- Floor of a spinning oil reservoir, seat of its supply valve, and pole face of the magnet that shuts the valve.
- Datum: the plate's centre, x toward the valve.
- Shaft 20.03 mm in diameter, which takes the flux. The plate is clamped between a 27.4 mm hub and a 36 mm ring.
- Reservoir: wetted from radius 34.2 to 60 mm, seal at 62.5 to 64 mm, rim bore at 64.55 mm. Its steel foot stands on the plate from radius 30 to 32 mm and brings the flux.
- Two 7 mm return spouts pass through at y ±40 and turn the plate.
- Reed: 8 mm wide, centred on x 56.5, lifts 1.7 mm.
- Armature: a ring of radius 15 to 33 mm that closes to 0.5 mm. Its rivet heads, 5.3 mm across and 1.8 mm high, meet the plate at x ±22.2, y ±7.
- Its leaf spring is fixed by two 3 mm rivets at x -48, y ±7.
- To 4,500 rpm and 150 °C, in silicone oil. 50,000 a year.

Flux has to enter the armature, so the plate is soft DC01 steel, 2 mm thick, blanked flat in a progressive die and tumbled.

A solid disc would carry the flux straight from the reservoir's foot to the shaft and leave the armature without pull. Four arc slots, 7.5 mm wide, part an inner pole, out to radius 19.5 mm, from an outer one starting at 27 mm. The bridges between them are 3.2 mm wide, 25 mm² in all, and pass little. They are still over 1.5 thicknesses, which suits the punch. The slots also swallow the armature's rivet heads, which would otherwise hold the valve open.

The supply bore is 6 mm: 28 mm², just under the 32 mm² that a 1.7 mm lift opens round it. The reed overlaps it by 1 mm.

The spout holes are 7.5 mm, the shaft hole 20.2 mm and the outside 129 mm, to fit the rim.

CAD program (OpenSCAD, mm):

```openscad
// Valve plate.

$fn = 96;

play = 0.05;
stem_r = 10;
spout_r = 40;
spout_d = 7;
plate_r = 64.5;
plate_t = 2;
slot_r = 23.25;
slot_w = 7.5;
slot_span = 63.5;
port_r = 56.5;
port_d = 6;
rivet_hole = 3.1;
root_x = -48;
rivet_y = 7;

inner_r = slot_r - slot_w / 2;
outer_r = slot_r + slot_w / 2;

// points from angle a to angle b, without the last one
function arc(r, a, b, centre = [0, 0], n = 48) =
    [for (i = [0 : n - 1])
        let (t = a + (b - a) * i / n)
        centre + r * [cos(t), sin(t)]];

// the slots part the inner pole from the outer
module slot() {
    h = slot_span / 2;
    polygon(concat(
        arc(inner_r, -h, h),
        arc(slot_w / 2, h + 180, h, slot_r * [cos(h), sin(h)]),
        arc(outer_r, h, -h),
        arc(slot_w / 2, -h, -h - 180, slot_r * [cos(h), -sin(h)])
    ));
}

module plate() {
    linear_extrude(plate_t)
        difference() {
            circle(plate_r, $fn = 360);
            circle(stem_r + 2 * play);
            for (y = [spout_r, -spout_r])
                translate([0, y]) circle(spout_d / 2 + 0.25);
            translate([port_r, 0]) circle(port_d / 2);
            for (y = [-rivet_y, rivet_y])
                translate([root_x, y]) circle(rivet_hole / 2);
            for (angle = [0, 90, 180, 270])
                rotate(angle) slot();
        }
}

plate();
```
